A low platform dolly carries a camera robot. Two of these side members join its deck, castors and levelling feet. Lengths are from mid-length, and widths outward from the inboard face.

- Cross tubes, 40 wide and 30 high, butt on the inboard face at −395, 105, 255 and 405 mm.
- The deck lies on top, flush with the cross tubes. M8 screws come down at ±303, 15.5 mm out; their nuts must be reachable from below.
- Castor pads, 76 mm square, are welded underneath at −330 and 315, 30 mm below the deck. Their inner edges lie 28 mm out.
- Blocks for the feet, 40 mm wide, are welded to the outboard face at −395 and 405.
- A plate closes the front end at −430. At the rear there is room to 437.
- Load: 1.5 kN at mid-length between the feet.
- Studio floors, knocks. 200 a year.

All but the deck is welded on, so the rail is S235 tube, sawn to 860 mm and coated with the finished dolly. The 30 mm between deck and castor pads sets its height. I take 60 × 30 with a 4 mm wall, laid flat, to give the castor pads a broad seat.

With 1.5 kN in the middle of the 800 mm between the feet, the moment is 300 N m. The section modulus is about 5,700 mm³, so the stress is 53 MPa.

Each deck screw has a 9 mm hole in the top wall and a 20 mm hole below it, through which the nut and a socket go up. The lower hole ends 25.5 mm from the inboard face, so it clears the castor pad by 2.5 mm. The hole pattern is symmetrical about mid-length, so one piece serves both sides when turned end for end.

The part in CadQuery (millimetres):

```python
"""Dolly rail.

X runs along it, Z up. The origin is at mid-length in the middle of the section, so the inboard face is at Y = -30.
"""

import cadquery as cq

CLEAR = {3: 3.4, 4: 4.5, 5: 5.5, 6: 6.6, 8: 9, 12: 14}

RAIL_W, RAIL_H = 60, 30
DOLLY_WALL = 4  # of the dolly's tubes
RAIL_Y = (-285, 575)
DECK_SCREW_INSET, DECK_SCREW_Y = 14.5, (-158, 448)
RAIL_MIDDLE = sum(RAIL_Y) / 2
RAIL_SCREWS = [(y - RAIL_MIDDLE, -DECK_SCREW_INSET) for y in DECK_SCREW_Y]
NUT_ACCESS = 20


def tube_corner(wall):
    return max(wall, 3)


def box_tube(length, width, height, wall):
    inside = cq.Workplane("XY").box(length, width - 2 * wall, height - 2 * wall)
    return (
        cq.Workplane("XY")
        .box(length, width, height)
        .edges("|X")
        .fillet(tube_corner(wall))
        .cut(inside)
    )


result = (
    box_tube(RAIL_Y[1] - RAIL_Y[0], RAIL_W, RAIL_H, DOLLY_WALL)
    .copyWorkplane(cq.Workplane("XY"))
    # deck screws
    .pushPoints(RAIL_SCREWS)
    .circle(CLEAR[8] / 2)
    .cutBlind(RAIL_H / 2)
    # nut access
    .copyWorkplane(cq.Workplane("XY"))
    .pushPoints(RAIL_SCREWS)
    .circle(NUT_ACCESS / 2)
    .cutBlind(-RAIL_H / 2)
)
```
